Design the driven gear of a solar toy's single reduction; 200,000 a year, no grease.

It sits on a 1.0 mm steel shaft, knurled at the seat, and is pushed on from the rear until it meets a collar 1.6 mm across. Call the collar's face x = 0, with x to the rear. A fixed ABS rib, 1.05 mm wide, stands at x 2.7, reaching to within 0.8 mm of the axis; the gear must touch it before the shaft has moved back more than about 0.3 mm, and may rub there. When the tail is unplugged from the shaft's rear end, a pull of up to 20 N passes from the collar through the gear to this rib.

The driver is a nylon pinion at 5.8 mm centres, from x −0.4 to 2.0: 8 teeth, module 0.4, 20°, profile shift +0.3, tips 4.24 mm and roots 2.14 mm across. The ratio is 2.625. The shaft can wander 0.1 mm in any direction, and the mesh must neither jam nor lose contact. Torque reaches 0.16 mN·m at the gear, speed 3,800 rpm.

The running forces are tiny: 0.16 mN·m at a 4.2 mm pitch radius is 0.04 N. What shapes the teeth is the wandering shaft.

It has 21 teeth, shifted −0.3 to suit the pinion. They are thinned by 0.14 mm, so about half of the backlash remains when the centres close by 0.1 mm. The tips are 0.05 mm longer than standard, which keeps the contact ratio near 1.2 when the centres open. The roots lie 0.2 mm clear and flare out at the foot.

The teeth are 1.3 mm wide. A hub of 2.8 mm carries the bore on to 2.4 mm, for a longer grip, and ends 0.3 mm from the rib. I mould it in acetal, which slides well on nylon and ABS, with the gate on the front face so that the rubbing end stays smooth. The bore is 0.03 mm tight, with a lead-in at the front.

The hardest load comes when the tail is unplugged. The 20 N then press on 0.74 mm² at the collar, which is 27 MPa, and on as little as 0.49 mm² at the rib, with the shaft 0.1 mm off centre, which is 41 MPa. Acetal yields at about 60 MPa and ABS at about 45, so both hold, the rib with little to spare.

The part in build123d (millimetres):

```python
"""Spur gear. Its front face, which meets the collar, lies at z = 0; z runs to the rear, like the brief's x."""

import math
from build123d import *

SIDES = (1, -1)
MODULE = 0.4
GEAR_TEETH = 21
SHIFT = 0.3
BACKLASH, ROOT_ROOM, ROOT_FLARE, LONG_TIPS = 0.14, 0.2, 0.12, 0.05  # the mesh stays free, and unbroken, wherever the shaft lies in its bearings
GEAR_WIDTH = 1.3
GEAR_HUB = 1.1
GEAR_HUB_D = 2.8
GEAR_LEAD = 0.3
SHAFT_D = 1.0
GEAR_GRIP = 0.03


def slope(angle):
    return math.tan(math.radians(angle))


def level(x, y, z0, z1):
    """The sketch plane at z0 that looks toward z1."""
    return Plane((x, y, z0), x_dir=(1, 0, 0), z_dir=(0, 0, z1 - z0))


def post(x, y, d, z0, z1, draft=0.0, lead=0.0):
    """A round boss, pin or hole of diameter d at z1, which widens toward z0; lead chamfers its end."""
    height = abs(z1 - z0)
    with BuildPart() as part:
        with BuildSketch(level(x, y, z0, z1)):
            Circle(d / 2 + height * slope(draft))
        extrude(amount=height, taper=draft)
        if lead:
            chamfer(part.edges().group_by(Axis.Z)[-1 if z1 > z0 else 0], lead)
    return part.part


def root_edge(part, z):
    """The circle in which a boss meets the face at z."""
    circles = part.edges().filter_by(GeomType.CIRCLE).filter_by(lambda edge: edge.is_closed)
    return circles.filter_by_position(Axis.Z, z - 0.01, z + 0.01).sort_by(SortBy.RADIUS)[0]


def gear_outline(teeth, shift, thinner, longer, deeper, flare):
    """Involute teeth of 20 degrees, one of them on -x."""
    pitch, pressure = MODULE * teeth / 2, math.radians(20)
    base, tip, root = pitch * math.cos(pressure), pitch + MODULE * (1 + shift) + longer, pitch - MODULE * (1 - shift) - deeper
    thick = (MODULE * (math.pi / 2 + 2 * shift * math.tan(pressure)) - thinner) / (2 * pitch)

    def half_angle(r):
        roll = math.acos(min(base / r, 1))
        return thick + math.tan(pressure) - pressure - math.tan(roll) + roll

    foot = half_angle(base) + flare / root

    def at(r, angle):
        return r * math.cos(angle), r * math.sin(angle)

    with BuildSketch() as outline:
        with BuildLine():
            for k in range(teeth):
                middle, step = math.pi + 2 * math.pi * k / teeth, 2 * math.pi / teeth
                for s in SIDES:
                    ThreePointArc(*(at(r, middle + s * half_angle(r)) for r in (base, (base + tip) / 2, tip)))
                    Line(at(root, middle + s * foot), at(base, middle + s * half_angle(base)))
                ThreePointArc(at(tip, middle - half_angle(tip)), at(tip, middle), at(tip, middle + half_angle(tip)))
                ThreePointArc(at(root, middle + foot), at(root, middle + step / 2), at(root, middle + step - foot))
        make_face()
    return outline.sketch


bore = SHAFT_D - GEAR_GRIP
with BuildPart() as gear:
    extrude(gear_outline(GEAR_TEETH, -SHIFT, BACKLASH, LONG_TIPS, ROOT_ROOM, ROOT_FLARE), amount=GEAR_WIDTH, dir=(0, 0, 1))
    add(post(0, 0, GEAR_HUB_D, GEAR_WIDTH, GEAR_WIDTH + GEAR_HUB, draft=2))
    fillet(root_edge(gear, GEAR_WIDTH), 0.3)
    Hole(bore / 2)
    Cone(bore / 2 + GEAR_LEAD / 2, bore / 2, GEAR_LEAD, align=(Align.CENTER, Align.CENTER, Align.MIN), mode=Mode.SUBTRACT)

result = gear.part
```
